To lift a full waste tank, a carer needs a grip in the middle of its lid. Datum: the middle of the lid's flat top; x runs across the tank, z up.

1. Load: 60 N with the tank full, lifted straight up several times a day.
2. The lid is moulded PP, 3.5 thick. The grip is joined to it for good, with no holes through, as the tank is under suction.
3. Upstanding ribs on the lid limit the length to x ±59.
4. A plug on one side and a duct on the other leave 30 free each way from the middle.
5. An outer cover closes 68 above the lid.
6. Room for four gloved fingers; smooth where the hand pulls; washable.
7. Yearly need: 2,000.

The lid is PP and may not be pierced, so the handle is PP as well and is welded on. Two feet, each 20 × 22 mm, give 880 mm² of weld, at under 0.1 MPa.

The grip is a bow 110 mm long and 38 mm high, with R16 shoulders. It leaves 90 mm between the legs and 28 mm of height for the fingers. At this length the legs stand over the middle of their feet, and pull squarely on the welds. 

A solid bar would sink in moulding. The bow is instead a strap 21 mm wide and 3.8 mm thick, with a central rib 2.6 mm thick and 6 mm high on top. The fingers pull on the strap's underside, 28 mm above the lid, and its edges are rounded to R1.5. With the rib below, they would bear on a square edge only 2.6 mm wide, an eighth of the strap's width, and the smooth grip would be missed.

With the hand's pull spread along the crown, 60 N × 94 mm / 8 gives 705 N mm. The section has about 63 mm³ at the rib's top, which is in tension, so it sees 11 MPa, roughly a third of PP's yield.

It is injection moulded lying flat and parted along the rib, so no slides are needed. The parting line also runs along the strap's underside, so any flash there is trimmed flush.

CAD program (CadQuery, mm):

```python
"""Tank handle. It lies flat: y is up, and z runs across its width."""

import cadquery as cq

DRAFT = 0.6  # least draft of the moulded walls
HANDLE_L, HANDLE_H, HANDLE_W = 110, 38, 22


def drafted(size, height, draft=DRAFT, at=(0, 0)):
    """A block of size (length, width, corner radius) at z = 0 that narrows by its draft toward its top."""
    length, width, radius = size
    outline = cq.Sketch().rect(length, width)
    if radius > 0:
        outline = outline.vertices().fillet(radius)
    return cq.Workplane("XY", origin=(*at, 0)).placeSketch(outline).extrude(height, taper=draft)


half = HANDLE_L / 2
strap = HANDLE_W / 2 - 0.5  # half its width; it ends just inside the feet

# one side of a closed ring, whose lower half is then cut away
handle = (
    drafted((HANDLE_L, 2 * HANDLE_H, 16), 1.3, 1)  # the rib, on top
    .union(drafted((HANDLE_L - 12, 2 * HANDLE_H - 12, 10), strap, 1))  # the strap, on whose underside the fingers pull
    .cut(drafted((HANDLE_L - 20, 2 * HANDLE_H - 20, 6), HANDLE_W / 2, -1))
)
for z, radius in ((strap, 1.5), (1.3, 0.8)):  # the edges of strap and rib
    handle = handle.edges().filter(lambda edge: abs(edge.Center().z - z) < 0.01).fillet(radius)
handle = handle.cut(
    cq.Workplane("XY").box(2 * HANDLE_L, 2 * HANDLE_H, 2 * HANDLE_W).translate((0, 1 - HANDLE_H, 0))
)
for side in (-1, 1):  # feet for the weld, with the strap over their middle
    handle = handle.union(drafted((20, 3, 0), HANDLE_W / 2, at=(side * (half - 7), 1.5)))

result = handle.mirror("XY", union=True)
```
